A sealed disk drive has a screwed inner cover and a thin welded outer cover, with a 0.2 mm space between their flat faces. This part fills that space and ties the two together, so that the outer cover neither drums nor lifts. Gas pressure may push the outer cover outward with 0.02 MPa over 99.6 × 142 mm.

Round seals, 9 mm across, lie on the inner cover and must stay uncovered. With x from the centreline and y from the connector end, they are at (0.5, 96), (−22.8, 48.5), (20, 26), (0, 8.2), (±44.4, 8.5), (±44.4, 71.8) and (±37, 139.9) mm. Service is at 5 to 55 °C for five years, and 2,000,000 are needed a year.

The part has to bond on both faces and keep an even thickness, so it is double-sided PET tape, 0.2 mm thick, cut with a steel-rule die.

The seven seals near the edge set the outline. A plain rectangle from x = −38.5 to 38.5 and y = 14 to 134 mm passes inside all of them with at least 1.3 mm to spare, so the edge needs no notches. The corners have a 3 mm radius. The three inner seals get 10 mm holes, which leave 0.5 mm all round for placing.

About 9,000 mm² of tape remains. If it carried the whole pressure load alone, the pull on the adhesive would be 0.02 × 99.6 × 142 / 9,000 = 0.03 MPa. Whether the adhesive creeps under that pull at 55 °C is to be tested.

CAD program (OpenSCAD, mm):

```openscad
// Cover tape. Double-sided; it ties the outer cover to the inner one, and leaves room for the inner one's edge to bow.

$fn = 96;

TAPE_T = 0.2;
TAPE = [[-38.5, 14], [38.5, 14], [38.5, 134], [-38.5, 134]];
TAPE_HOLE = 10;
TAPE_R = 3;
FILL_HOLE = [20, 26];
SPINDLE = [0.5, 96];
PIVOT = [-22.8, 48.5];

module holes() {
    for (p = [SPINDLE, PIVOT, FILL_HOLE])
        translate(p) circle(d = TAPE_HOLE);
}

linear_extrude(TAPE_T)
    difference() {
        offset(r = TAPE_R) offset(delta = -TAPE_R) polygon(TAPE);
        holes();
    }
```
